- Takes drive from a sealed gearmotor to the gear inside a pool cleaner's wheel.
- Distances along the shaft from the chassis side, outward positive.
- Motor shaft: 7 mm with two flats 5 mm apart from −22 to its end at −5, tapped M3. Its lip seals end at −24.
- A fixed bush, bore about 15.5 mm, supports the part from −11.6 to −3.6. The chassis hole is 17 mm.
- Wheel gear: 52 internal teeth, module 2, 20 degrees, profile shifted outward by 0.3 module, from 5 to 19 mm, where a web closes it. The spaces between its teeth narrow toward the web, by 0.6 degrees on each flank. Centre distance 40 mm.
- The wheel must turn 4.33 times slower than the shaft.
- Torque 0.9 N·m at 120 rpm, 2.3 N·m peak, both ways.
- Runs in pool water with grit, no grease. 80,000 a year.

Ratio and centre distance fix 12 teeth: 52 / 4.33 = 12, and 2 × (52 − 12) / 2 = 40 mm. I shift the profile outward by 0.3 module to thicken such small teeth, and leave backlash for grit.

Acetal runs wet without grease, and moulding forms teeth and shaft seat together. The face is 12.8 mm wide. At peak the tooth force is 2.3 N·m / 12 mm = 192 N, and bending about 192 / (12.8 × 2 × 0.3) = 25 N/mm² if the whole face bears.

So the teeth's draft follows the wheel's: full size at 5 mm, where the mould parts, and 0.6 degrees a flank slimmer toward 17.8 mm. Were they thickest at 17.8 mm, just where the wheel's spaces are narrowest, they would touch there with the flanks still 2 × 12.8 × tan 0.6° = 0.27 mm apart at the inner end. Load that falls to nothing at that end would bend the outer end with 2 × 25 = 50 N/mm².

The hub reaches in through the chassis and runs in the bush with 0.3 mm of play on its diameter, so the bush takes side load off the motor shaft. It covers 16 mm of the flats; gripped evenly, they would see about 36 N/mm² at their edges at peak, which a shorter grip would raise.

To grip evenly along the shaft, the bore's two flats are parallel, 5.1 mm apart over the whole 16 mm; a polished core this short still draws. With 0.6 degrees of draft they would stand 0.05 mm off the shaft at the floor but 0.22 mm off at the mouth. Pressure that falls to nothing at the mouth would reach 2 × 36 = 72 N/mm² at the floor, past acetal's yield of about 65, and drive both ways would hammer the seat loose.

The 0.05 mm of play a side still lets the shaft turn about 1 degree before it bears, and crowds the load toward the flats' edges. If only the outer half of the bearing width carried it, the edges would see 1.6 × 36 = 58 N/mm² at peak: under the yield, but not by much.

A well from the outer end lets an M3 screw clamp a 2.5 mm floor against the shaft. The gear stops 1.2 mm short of the wheel's web.

The part in FreeCAD (millimetres):

```python
"""Drive pinion. Gear with a long hub that reaches through the chassis side, and through the bush in the motor case, to the gearmotor's two flats."""

import math
import FreeCAD as App
import Part
from FreeCAD import Vector

FINE_DRAFT = 0.6  # ribs, bores and teeth
SIDE_X = 141
MODULE, SHIFT, BACKLASH = 2, 0.3, 0.36
DRIVE_TEETH = 12
PINION_JOURNAL_D = 15
BUSH_LENGTH = 7
TRUNNION_END = 136.4
SHAFT_END = 136
PINION_GRIP = 16
SHAFT_NOSE, DRIVE_FLAT = 7, 2.5  # the shafts' ends are stepped down, so that the seals' lips pass clear of the flats


def polar(r, degrees):
    return r * math.cos(math.radians(degrees)), r * math.sin(math.radians(degrees))


def slope(degrees):
    return math.tan(math.radians(degrees))


def pin(start, end, d, draft):
    """A round boss or hole, d across at its start; draft narrows it on the way."""
    length = abs(end - start)
    return Part.makeCone(d / 2, d / 2 - length * slope(draft), length, Vector(0, 0, start), Vector(0, 0, end - start))


def turned(points):
    """A section (r, z) revolved about z."""
    section = Part.makePolygon([Vector(r, 0, z) for r, z in points + points[:1]])
    return Part.Face(section).revolve(Vector(0, 0, 0), Vector(0, 0, 1), 360)


def gear_outline(teeth, root, tip, widen, z):
    """Involute teeth of 20 degrees, the first on +x, each widened by so much on the pitch circle."""
    pitch_r, pressure = MODULE * teeth / 2, math.radians(20)
    base_r, involute = pitch_r * math.cos(pressure), lambda a: math.tan(a) - a
    half = (MODULE * (math.pi / 2 + 2 * SHIFT * math.tan(pressure)) + widen) / (2 * pitch_r) + involute(pressure)
    low = max(root, base_r + 0.02)
    flank = [(r, math.degrees(half - involute(math.acos(base_r / r)))) for r in (low, low + 0.4 * (tip - low), tip)]
    edges = []
    for k in range(teeth):
        spot = lambda r, a, turn=k: Vector(*polar(r, a + 360 * turn / teeth), z)
        rise, fall, foot = [spot(r, -a) for r, a in flank], [spot(r, a) for r, a in flank[::-1]], flank[0][1]
        edges += [Part.Arc(*rise).toShape(), Part.LineSegment(rise[-1], fall[0]).toShape(), Part.Arc(*fall).toShape()]
        following = spot(low, -foot, k + 1)
        gap = Part.Arc(fall[-1], spot(root, 180 / teeth), following) if low > root else Part.LineSegment(fall[-1], following)
        edges.append(gap.toShape())
    return Part.Wire(edges)


def gear(teeth, root, tip, widen, start, end):
    """A moulded gear: full size at its start, with draft toward its end."""
    less = abs(end - start) * slope(FINE_DRAFT)
    return Part.makeLoft([gear_outline(teeth, root, tip, widen, start), gear_outline(teeth, root - less, tip - less, widen - 2 * less, end)], True, True)


def pinion_teeth(teeth, start, end):
    return gear(teeth, MODULE * (teeth / 2 - 1.25 + SHIFT), MODULE * (teeth / 2 + 0.95 + SHIFT), -BACKLASH / 2, start, end)


def shaft_flats(gap, start, end):
    """What the gearmotor's two flats leave of its shaft."""
    return Part.makeBox(2 * (DRIVE_FLAT + gap), 18, abs(end - start), Vector(-DRIVE_FLAT - gap, -9, min(start, end)))


def shaft_seat(floor, mouth):
    """The cored bore for a motor shaft. Its round sides have draft; its flats have none, so that they bear over their whole length."""
    return pin(floor, mouth, SHAFT_NOSE + 0.1, -FINE_DRAFT).common(shaft_flats(0.05, floor, mouth))


seat, waist = SHAFT_END - SIDE_X, TRUNNION_END - SIDE_X - BUSH_LENGTH - 0.5
pinion = pinion_teeth(DRIVE_TEETH, 5, 17.8)  # slimmer toward the wheel's web, as the wheel's spaces are
pinion = pinion.multiFuse([pin(5, waist, PINION_JOURNAL_D + 0.5, FINE_DRAFT), pin(waist, seat - PINION_GRIP, PINION_JOURNAL_D - 1, 3)]).removeSplitter()
pinion = pinion.cut(turned([(0, seat - 1), (1.65, seat - 1), (1.65, seat + 2.5), (4.5, seat + 2.5), (4.6, 7.6), (7.3, 7.6), (7.5, 19), (0, 19)]))
pinion = pinion.cut(shaft_seat(seat, seat - PINION_GRIP - 1))

result = pinion
Part.show(result)
```
